Turned by a sliding handle, this piece draws a vise's moving jaw toward a fixed nut. Distances run rearward from the face on which its head bears.

- Head face: hardened washer, 21 mm bore, 34 mm outside, in front of a 21 mm hole in the jaw.
- Nut: Tr20 x 4 right-hand, 48 mm long. Its front is at 97.5 mm with the jaws shut and 249.5 mm when wide open; at least 30 mm of thread must remain engaged.
- Behind the jaw's wall a spring presses on a loose M20 washer whose rear face lies at 44 mm. A 4 mm split pin must hold that washer.
- Handle: 11.5 mm rod with 17.5 mm knobs, sliding across the head; 33 N m in normal use.
- Pull: 12 kN normal, 41 kN at worst.
- Greased thread, indoor workshop.

Quantity: 20,000 yearly.

At 41 kN the smallest section decides. That is the 15 mm thread relief: 41,000 / 177 mm² = 232 MPa of tension, or about 290 MPa with the thread's torque, which medium-carbon steel C45 carries.

The shank is 294 mm long, so 44.5 mm stays in the nut when wide open. Thread covers the last 204 mm. It begins 90 mm behind the head, 7.5 mm before the nut's shut position, so the nut never runs onto the plain shank. The 8 mm relief gives the threading tool its run-out.

The head is 26 mm across and 33 mm long. It bears on the washer with 79 MPa at 12 kN. A 12 mm cross hole, 18 mm from the bearing face, lets the handle slide and keeps its knobs clear of the jaw. The 4 mm pin hole is centred at 45.85 mm, just behind the loose washer.

The head is upset from wire, which saves turning a long bar down from 26 mm. The thread is cut and the piece is zinc plated.

The model, in CadQuery:

```python
"""Lead screw. Along z, with the head on z = 0."""

import math
import cadquery as cq

JAW_FRONT = 147.5
CHANNEL_END = 131.5
HEAD_D = 26
HEAD_L = 33
HANDLE_AT = 18
CHAMFER = 1
SCREW_D = 20
SCREW_L = 294
HEAD_FILLET = 0.4
PITCH, FLANK, THREAD_L, RELIEF_W, RELIEF_D, ROOT_D, ROOT_W = 4, 30, 204, 8, 15, 15.5, 1.4
HANDLE_HOLE = 12
SPRING_L = 25
WASHER_T = 3
PIN_HOLE = 4
PIN_D = 3.7
WASHER_X = CHANNEL_END - SPRING_L - WASHER_T
PIN_AT = JAW_FRONT - WASHER_X + PIN_D / 2  # from the head


def tan(degrees):
    return math.tan(math.radians(degrees))


def thread_groove(root_d, root_w, open_d, start, turns):
    """Turns of a right-hand trapezoidal groove about z; its middle passes +x at z = start."""
    open_w = root_w + abs(open_d - root_d) * tan(FLANK / 2)
    turn = (
        cq.Workplane("XZ")
        .polyline([(root_d / 2, -root_w / 2), (open_d / 2, -open_w / 2), (open_d / 2, open_w / 2), (root_d / 2, root_w / 2)])
        .close()
        .sweep(cq.Wire.makeHelix(PITCH, PITCH, root_d / 2), isFrenet=True)
        .val()
    )
    return cq.Workplane().newObject([turn.moved(cq.Location((0, 0, start + k * PITCH))) for k in range(turns)])


THREAD_START = -SCREW_L - PITCH  # where the screw's groove passes its +x

r, root, relief = SCREW_D / 2, RELIEF_D / 2, THREAD_L - SCREW_L
screw = (
    cq.Workplane("XZ")
    .polyline([(0, HEAD_L), (HEAD_D / 2, HEAD_L), (HEAD_D / 2, 0), (r, 0), (r, relief + RELIEF_W), (root, relief + RELIEF_W),
               (root, relief), (r, relief), (r, -SCREW_L + r - root), (root, -SCREW_L), (0, -SCREW_L)])
    .close()
    .revolve(360, (0, 0), (0, 1))
    .faces(">Z").edges().fillet(CHAMFER)
    .edges(cq.selectors.BoxSelector((-HEAD_D, -HEAD_D, -0.1), (HEAD_D, HEAD_D, 0.1), boundingbox=True))
    .fillet(HEAD_FILLET)
)
screw = screw.cut(thread_groove(ROOT_D, ROOT_W, SCREW_D + 0.4, THREAD_START, THREAD_L // PITCH + 2))

handle_hole = cq.Workplane("YZ", origin=(0, 0, HANDLE_AT)).circle(HANDLE_HOLE / 2).extrude(HEAD_D / 2 + 1, both=True)
pin_hole = cq.Workplane("XZ", origin=(0, 0, -PIN_AT)).circle(PIN_HOLE / 2).extrude(HEAD_D / 2, both=True)

result = screw.cut(handle_hole).cut(pin_hole)
```
